- Closes the battery bay in the back of a toy's remote control and keeps three AAA cells in place.
- Datum: the bay's centre line (x = 0) and the remote's back face (z = 0, z going inward).
- Recess in the ABS shell: x ±28.6, y -23 to 19, 1.45 mm deep. The bay opens inside it, over x ±27, y -23 to 11.
- At y -23 the shell's floor is 1.6 mm thick, with free space behind it for 1.9 mm over a width of 8.2 mm.
- A boss at x 0, y 14.4 takes a 2.2 mm thread-forming screw, 10 mm long with a 5.6 mm neck under its head. The boss is bored 2.6 mm wide as far as z 6.1, so that the undone screw's thread lies free there; the pilot hole begins beyond.
- The cells' lowest sides lie at z 1.45.
- Toy safety: it may open only with a tool, and its screw must stay with it.
- Loads: the cells' weight and drops onto the floor.
- Annual quantity 200,000.

One screw should be enough, so the other end hooks in. A tongue, 6 mm wide and 1.25 mm thick, reaches 1.25 mm behind the shell's floor. Its tip is bevelled to find the gap. The door is 40.25 mm long in a 42 mm recess, so until its screw is fitted it can slide back far enough to unhook. After that the undone screw, which stays in the door, still stands 4.4 mm into the boss and blocks the slide. The screw's end is then first swung out by about 4.5 mm, for which the tongue has room, and the tongue is drawn out after it.

The plate is 1.4 mm thick and its inner face lies at z 1.45, just where the cells rest. It measures 56.9 mm across, 0.15 mm clear on each side.

The screw hole is 1.8 mm. A waisted screw with a 1.5 mm neck turns freely in it, but its 2.2 mm thread can't drop out. A shallow 4.2 mm recess sinks its flat head. ABS matches the shell. The mould is gated on the screw's edge, where the sliding gap leaves room for the gate mark.

The part in CadQuery (millimetres):

```python
"""Cell door."""

import cadquery as cq

SHELL_T = 1.6
DOOR = dict(x=(-28.6, 28.6), y=(-23, 17.4))
DOOR_T = 1.4
DOOR_SCREW_Y = 14.4
TONGUE_W, TONGUE_L = 6, 1.4                      # the door's tongue
DOOR_HEAD, DOOR_SEAT = (4, 0.5), 0.5             # the door screw's flat head lies in a recess
DOOR_HOLE_D = 1.8

(x0, x1), (y0, y1) = DOOR.values()
front = y0 + 0.15

door = (
    cq.Workplane("XY", origin=((x0 + x1) / 2, (front + y1) / 2, 0.05))
    .rect(x1 - x0 - 0.3, y1 - front)
    .extrude(DOOR_T)
    .edges("|Z")
    .fillet(1.5)
)

tongue = (
    cq.Workplane("YZ")
    .polyline([
        (front, DOOR_T),
        (front + 1.2, DOOR_T),
        (front + 1.2, SHELL_T + 1.3),
        (front - TONGUE_L, SHELL_T + 1.3),
        (front - TONGUE_L, SHELL_T + 0.4),
        (front - TONGUE_L + 0.5, SHELL_T + 0.05),
        (front, SHELL_T + 0.05),
    ])
    .close()
    .extrude(TONGUE_W / 2, both=True)
)

screw = cq.Workplane("XY", origin=(0, DOOR_SCREW_Y, 0))
head = screw.circle(DOOR_HEAD[0] / 2 + 0.1).extrude(DOOR_SEAT)
hole = screw.circle(DOOR_HOLE_D / 2).extrude(4)

result = door.union(tongue).cut(head).cut(hole)
```
